A split hook's moving finger turns on two rows of balls, and we need the outer race for them. One design should serve both rows, facing opposite ways.

With z along the pivot, the rows lie at z = -0.7 and 2.9. Each has sixteen 2 mm balls on an 11.2 mm circle. The finger's hub is cast aluminium, from z = -2 to 5. It has a 14.5 H6 bore between shoulders at z = -1.2 and 3.4, and recesses 16 mm across outside them. The inner tracks are 9.16 mm across and must pass through the race's middle.

A screw squeezes the rows toward each other and takes out all play. The race mustn't shift when 60 N along the axis tips the finger from 109 mm out. Water gets in at times. Two go into each hook, so 400 a year.

The squeeze pushes each race into the hub, so a flange on the hub's shoulder can locate it, and the press fit only has to centre it. The flange is 15.8 mm across and 0.8 mm thick. It starts 0.5 mm outside the balls' plane, which puts both rows at their heights.

The seat is 14.52 mm for the 14.5 mm bore. Each race reaches 1.65 mm inward from its balls. With the rows 3.6 mm apart, 0.3 mm stays free between the two backs, so both flanges are sure to seat.

The track has a 1.05 mm groove radius, open toward the outside, where the balls are laid in. An inner rib with a 10.8 mm hole stops them on the inner side and clears the 9.16 mm inner tracks by 0.82 mm all round, too little for a ball to pass. Until those tracks are in, a ball that rolls about 0.2 mm inward can drop through the hole, so stiff grease must hold the balls during assembly.

Stainless 420 is turned with stock, hardened to 54 HRC, and ground on seat, flange and track.

CAD program (FreeCAD, mm):

```python
"""Cup race."""

from math import sqrt
import FreeCAD as App
import Part
from FreeCAD import Vector

PIVOT_BALL_D = 2
BALL_CIRCLE_R = 5.6
GROOVE_R = 1.05
CUP_D = 14.5
CUP_FLANGE_D = 15.8
CUP_RIB_R = 5.4
RACE_PRESS = 0.02
CUP_BACK, CUP_SHOULDER, CUP_RIM = -1.65, 0.5, 1.3  # from the plane of its balls; the cups' backs stay clear of each other

RACE = GROOVE_R - (GROOVE_R - PIVOT_BALL_D / 2) * sqrt(0.5) + 0.005  # from a ball's centre to the walls of its groove
CUP_R = (CUP_D + RACE_PRESS) / 2

wall, floor = BALL_CIRCLE_R + RACE, -RACE
groove_x, groove_z = wall - GROOVE_R, floor + GROOVE_R  # centre of the groove's arc

# Half section in the XZ plane, from the groove's floor round to its wall
outline = Part.makePolygon([
    Vector(groove_x, 0, floor),
    Vector(CUP_RIB_R, 0, floor),
    Vector(CUP_RIB_R, 0, CUP_BACK),
    Vector(CUP_R - 0.2, 0, CUP_BACK),
    Vector(CUP_R, 0, CUP_BACK + 0.4),
    Vector(CUP_R, 0, CUP_SHOULDER),
    Vector(CUP_FLANGE_D / 2, 0, CUP_SHOULDER),
    Vector(CUP_FLANGE_D / 2, 0, CUP_RIM),
    Vector(wall, 0, CUP_RIM),
    Vector(wall, 0, groove_z),
])
groove = Part.Arc(
    Vector(wall, 0, groove_z),
    Vector(groove_x + GROOVE_R * sqrt(0.5), 0, groove_z - GROOVE_R * sqrt(0.5)),
    Vector(groove_x, 0, floor),
)
section = Part.Face(Part.Wire(outline.Edges + [groove.toShape()]))

result = section.revolve(Vector(0, 0, 0), Vector(0, 0, 1), 360)
Part.show(result)
```
